This plate ties the two ends of a trunnion rotary table together and bolts to a machining centre's table, at least 1,400 × 500 mm, with 18 mm T-slots at pitches of 63, 80, 100, 125 or 160 mm. From the plate's centre, X along the turning axis, one riser covers x 480 to 635, y ±180, with four M16 screws at x 525 and 580, y ±130, and two 12 mm dowels at x 555, y ±80. The other covers x −628 to −564, y ±175, with M16 screws at x −594, y ±45 and ±115, and 12 mm dowels at x −594, y ±80. The screws come from above and reach 24 mm into the plate. It carries about 310 kg of machine and 400 kg of work, in coolant; 50 are needed a year.

The plate must be flat, stiff and keyed to the machine. At 50 a year, S355 plate, milled and ground, needs no pattern.

It measures 1,270 × 406, which covers both risers and is smaller than the machine's table. The thickness is 40: M16 threads 28 deep need drilling to 34, and the drill's point goes 4.2 further, which leaves 1.8 below.

An 18 H7 keyway, 5 deep, runs the full length at y −178. Three 17.5 holes at x −455, 0 and 455 lie in the same line, so the keys and front T-bolts share one slot. The right-hand hole's centre is 25 from the riser, room for an M16 nut.

Behind each is a long hole that takes a bolt 250 to 320 further back. That reaches a slot at every pitch: 252, 320, 300, 250 and 320.

The dowel holes are 15 deep, half of a 30 mm pin. A few smaller threads on top serve stops and spares.

The part in CadQuery (millimetres):

```python
"""Base plate."""

import cadquery as cq

PITCH = {6: 1, 10: 1.5, 16: 2}
TAP_DRILL = {6: 5, 10: 8.5, 16: 14}
CLEARANCE = {16: 17.5}
BASE_L, BASE_W, BASE_T, BASE_CORNER = 1270, 406, 40, 10
TABLE_X, SUPPORT_X = 510, -564  # the front faces of the two housings
KEYED_SLOT_Y = -178  # the front T-bolts and the keys share one 18 mm slot of the machine's table
HOLD_DOWN = [(x, KEYED_SLOT_Y) for x in (-455, 0, 455)]  # M16 T-bolts
REAR_BOLT_REACH = (250, 320)  # long holes so far behind them meet a slot at pitches 63, 80, 100, 125 and 160 (ISO 299)
STOP_HOLES = [(x, -115) for x in (315, 331)]
SPARE_HOLES = [(-490, -150), (-488, -36), (-384, -128)]
KEY_W = 18
KEYWAY_DEPTH = 5
BASE_KEY_HOLES = [(x, KEYED_SLOT_Y) for x in (-550, 550)]  # for the machine's own keys
TABLE_RISER_SCREWS = [(x, y) for x in (15, 70) for y in (-130, 130)]
TABLE_RISER_DOWELS = [(45, y) for y in (-80, 80)]
SUPPORT_RISER_SCREWS = [(-30, y) for y in (-115, -45, 45, 115)]
SUPPORT_RISER_DOWELS = [(-30, y) for y in (-80, 80)]
RISER_DOWEL_D = 12
RISER_DOWEL_L = 30


def holes(body, places, z, way, *steps):
    """Holes from height z, up (way 1) or down (way -1); each step is (diameter, depth)."""
    for d, depth in steps:
        body = body.cut(
            cq.Workplane("XY", origin=(0, 0, z)).pushPoints(places).circle(d / 2).extrude(way * depth)
        )
    return body


def tapped(body, places, z, way, d, depth):
    """Blind threads, drilled three pitches deeper."""
    return holes(body, places, z, way, (d, depth), (TAP_DRILL[d], depth + round(3 * PITCH[d])))


def on_base(places, x):
    return [(x + p[0], p[1]) for p in places]


base = (
    cq.Workplane("XY")
    .box(BASE_L, BASE_W, BASE_T, centered=(True, True, False))
    .edges("|Z").chamfer(BASE_CORNER)
    .faces(">Z").edges().chamfer(2)
)
base = holes(base, HOLD_DOWN, BASE_T, -1, (CLEARANCE[16], BASE_T))
base = base.cut(
    cq.Workplane("XY")
    .pushPoints([(x, y + sum(REAR_BOLT_REACH) / 2) for x, y in HOLD_DOWN])
    .slot2D(REAR_BOLT_REACH[1] - REAR_BOLT_REACH[0] + CLEARANCE[16], CLEARANCE[16], 90)
    .extrude(BASE_T)
)
base = tapped(base, STOP_HOLES, BASE_T, -1, 6, 12)
base = tapped(base, SPARE_HOLES, BASE_T, -1, 10, 18)
base = tapped(base, on_base(TABLE_RISER_SCREWS, TABLE_X) + on_base(SUPPORT_RISER_SCREWS, SUPPORT_X),
              BASE_T, -1, 16, 28)
base = holes(base, on_base(TABLE_RISER_DOWELS, TABLE_X) + on_base(SUPPORT_RISER_DOWELS, SUPPORT_X),
             BASE_T, -1, (RISER_DOWEL_D, RISER_DOWEL_L / 2))
base = base.cut(
    cq.Workplane("XY", origin=(0, KEYED_SLOT_Y, 0))
    .box(BASE_L, KEY_W, KEYWAY_DEPTH, centered=(True, True, False))
)  # 18 H7
base = tapped(base, BASE_KEY_HOLES, KEYWAY_DEPTH, 1, 6, 12)

result = base
```
